This wheel turns a small gripper arm that holds a vial 85 mm from the axis, where play should stay under 0.2 mm. Measured up from the arm's top face at z = 0, a steel pinion of 16 teeth, module 0.5, meshes from z = 0.5 to 3 at 24 mm centres; two flanged bearings of 17 × 26 × 5 mm lie between z = 3.5 and 13.5; a 5 mm stainless shaft turns inside the wheel's centre and has no other bearing, and its pulley starts at z = 17.2. The arm is held from below by three M2 screws and three 2 mm pins, alternating every 60 degrees on a 6.75 mm radius, an optical sensor above looks for a home mark at 17.3 mm radius, peak torque is 0.42 N m, and 4,000 are made a year.

At 24 mm centres a 16-tooth pinion needs an 80-tooth wheel, 41 mm across. I make wheel and hollow spindle in one piece, turned from bar and hobbed, so the teeth run true to the bearing seat. Brass suits because the 5.1 mm bore is itself the plain bearing of the stainless shaft. Peak torque puts 21 N on the teeth; over 2.5 mm of mesh that is about 39 MPa. The teeth are cut 0.02 mm thin; with a pinion cut alike, play at the vial is 0.04 × 85 / 20 = 0.17 mm. A 19 mm collar carries the lower bearing, and a circlip groove at z = 13.5 closes the pair. The wheel is only 3 mm thick, so the screw and pin holes run on into the spindle. A 2.5 mm hole is the home mark.

The part in FreeCAD (millimetres):

```python
"""Theta gear. The wheel and its hollow spindle in one."""

import math
import FreeCAD as App
import Part
from FreeCAD import Vector

COLLAR = 1
PULLEY_L = 7.8
MODULE, THETA_BACKLASH = 0.5, 0.02
LIFT_BOSS = (140.5, 148.5)
THETA_BORE = 17
HOME_R = 17.3
HOME_MARK = 2.5
THETA_TEETH = 80
TOP_PULLEY_Z = 161
ARM_TOP = 136
SUN_TEETH = 15
PLANET_TEETH = 12
THETA_GEAR_W = 3
THETA_HUB_TOP = TOP_PULLEY_Z - PULLEY_L - 0.1 - ARM_TOP
CLIP_Z = LIFT_BOSS[1] + COLLAR - ARM_TOP  # the spindle is measured from the gripper arm's top
THETA_GROOVE = (16.2, CLIP_Z, 1.1)


def polar(r, angle):
    return Vector(r * math.cos(math.radians(angle)), r * math.sin(math.radians(angle)), 0)


def stepped(start, *steps, edge=0.3, inside=False):
    """A turned contour (r, z) from steps (diameter, end), chamfered at both ends."""
    points, z = [], start
    for d, end in steps:
        points += [(d / 2, z), (d / 2, end)]
        z = end
    (r0, z0), (r1, z1), lead = points[0], points[-1], edge if inside else -edge
    return [(r0 + lead, z0), (r0, z0 + edge), *points[1:-1], (r1, z1 - edge), (r1 + lead, z1)]


def spin(section):
    """Revolves a closed section of points (r, z) about z."""
    points = [Vector(r, 0, z) for r, z in section]
    face = Part.Face(Part.makePolygon(points + points[:1]))
    return face.revolve(Vector(0, 0, 0), Vector(0, 0, 1), 360)


def drill(holes):
    """Drilled holes (mouth, diameter, depth[, thread, its depth]), upwards; each ends in the drill's point."""
    tools = []
    for mouth, d, depth, *thread in holes:
        mouth_r = thread[0] / 2 if thread else d / 2
        section = [(0, -0.5), (mouth_r, -0.5), *([(mouth_r, thread[1]), (d / 2, thread[1])] if thread else []), (d / 2, depth), (0, depth + 0.3 * d)]
        tools.append(spin(section).translated(mouth))
    return tools


def gear(teeth, backlash, addendum=1, dedendum=1.25):
    """Involute teeth of 20 degrees; one stands on +x."""
    pitch, pressure = teeth * MODULE / 2, math.radians(20)
    base, tip, root = pitch * math.cos(pressure), pitch + addendum * MODULE, pitch - dedendum * MODULE

    def involute(a):
        return math.tan(a) - a

    def half(r):
        return math.degrees((math.pi * MODULE / 2 - backlash) / (2 * pitch) + involute(pressure) - involute(math.acos(base / r)))

    edges = []
    for k in range(teeth):
        middle = k * 360 / teeth
        rise, fall = [[polar(r, middle + side * half(r)) for r in (root, (root + tip) / 2, tip)] for side in (-1, 1)]
        edges += [
            Part.Arc(*rise).toShape(),
            Part.LineSegment(rise[2], fall[2]).toShape(),
            Part.Arc(*fall[::-1]).toShape(),
            Part.LineSegment(fall[0], polar(root, middle + 360 / teeth - half(root))).toShape(),
        ]
    return Part.Face(Part.Wire(edges))


PLANETS = [polar((SUN_TEETH + PLANET_TEETH) * MODULE / 2, a) for a in (0, 120, 240)]
HUB_SCREWS = [c * -1 for c in PLANETS]
THETA_GEAR = (stepped(0, ((THETA_TEETH + 2) * MODULE, THETA_GEAR_W), (THETA_BORE + 2, LIFT_BOSS[0] - COLLAR - ARM_TOP), (THETA_BORE, CLIP_Z + 2.3), (8, THETA_HUB_TOP), edge=0.2),
              stepped(0, (5.1, THETA_HUB_TOP), edge=0.2, inside=True))
HUB_SCREW_HOLES, PLANET_PIN_HOLES = [(c, 1.6, 4.6, 2, 3.8) for c in HUB_SCREWS], [(c, 2, 4) for c in PLANETS]


def groove(d, z, width):
    ring = Part.makeCylinder(d / 2 + 2, width, Vector(0, 0, z))
    return ring.cut(Part.makeCylinder(d / 2, width, Vector(0, 0, z)))


outside, inside = THETA_GEAR
p = spin(outside + inside[::-1])
p.rotate(Vector(0, 0, 0), Vector(0, 0, 1), 180 / THETA_TEETH)  # the seam lies between two teeth
p = p.common(gear(THETA_TEETH, THETA_BACKLASH, addendum=1.02).extrude(Vector(0, 0, THETA_HUB_TOP)))
p = p.cut(groove(*THETA_GROOVE))
p = p.cut(Part.makeCylinder(HOME_MARK / 2, THETA_GEAR_W, Vector(HOME_R, 0, 0)))
p = p.cut(drill(HUB_SCREW_HOLES + PLANET_PIN_HOLES))

result = p
Part.show(result)
```
